- A saw head is shifted by a lead screw turning in a bronze nut. This part holds that nut at the side of the machine's steel frame.
- Datum: top edge of the frame's outer side face, on the head's centre line.
- Frame: the side face is flat and vertical for 75 below the datum.
- Nut: axis horizontal, square to the side face, 18 above the datum. Its seat is 24.035 to 24.05 across and is pressed in from outside. A rim, 28 across, stops on the outer face and a circlip, 29 across, lies against the inner one, in the plane of the side face. Rim and circlip are 12 apart, or up to 12.4 with the circlip at the far side of its groove.
- The axis must line up with the head's slideway on the finished frame.
- Load: 200 N along the screw, either way.
- Abrasive dust; adjustment only at standstill.
- 60 a year, two per machine.

The nut sits above the frame's edge, so a flat plate welded to the side face and standing up past the edge is enough. It is laser-cut from 12 mm S235, which just fills the space between the nut's rim and its circlip. The play in the circlip's groove admits a plate of up to 12.4.

The plate is 50 wide. It reaches 37 down the side face for its welds and 19 above the nut's axis, where the corners are rounded to 19. That leaves 7 of metal over the bore and 13 beside it.

At the frame's edge the screw's force bends it with 200 x 18 = 3,600 N mm. On a section of 50 x 12 this is 3 MPa.

Welding would pull a finished bore out of line. The 24 H7 seat is therefore drilled and reamed on the welded frame, in the same setting as the slideway. It grips the nut by 0.014 to 0.05, and a 0.5 chamfer on the outer side leads the nut in.

CAD program (build123d, mm):

```python
"""Screw bracket. The origin is on the nut's axis, 18 above the datum, in the plane of the frame's side face; Y points up and Z outward."""

from functools import cache
from build123d import *

PLATE_T = 12
BRACKET_W, BRACKET_DROP, BRACKET_R, BRACKET_BORE = 50, 55, 19, 24
LEAD_IN = 0.5  # chamfer in the mouth of a bore


def outline(points, plane=Plane.XY):
    """A closed outline; a third number rounds that corner."""
    with BuildSketch(plane) as shape:
        Polygon(*[p[:2] for p in points], align=None)
        for u, v, radius in [p for p in points if len(p) == 3]:
            fillet(shape.vertices().sort_by_distance((u, v, 0))[0], radius)
    return shape.sketch


def both_sides(half):
    """The corners of a symmetric outline, from those of its right half."""
    return half + [(-p[0], *p[1:]) for p in reversed(half)]


def lead_in(piece, d, axis, mouths=(0, -1)):
    """Chamfers the mouths of the bore of that diameter."""
    rims = piece.edges().filter_by(GeomType.CIRCLE).filter_by(lambda edge: abs(edge.radius - d / 2) < 0.001).group_by(axis)
    chamfer([edge for mouth in mouths for edge in rims[mouth]], LEAD_IN)


@cache
def make_screw_bracket():
    with BuildPart() as piece:
        extrude(outline(both_sides([(BRACKET_W / 2, -BRACKET_DROP, 2), (BRACKET_W / 2, BRACKET_R, BRACKET_R)])), PLATE_T)
        Hole(BRACKET_BORE / 2)
        lead_in(piece, BRACKET_BORE, Axis.Z, [-1])
    return piece.part


result = make_screw_bracket()
```
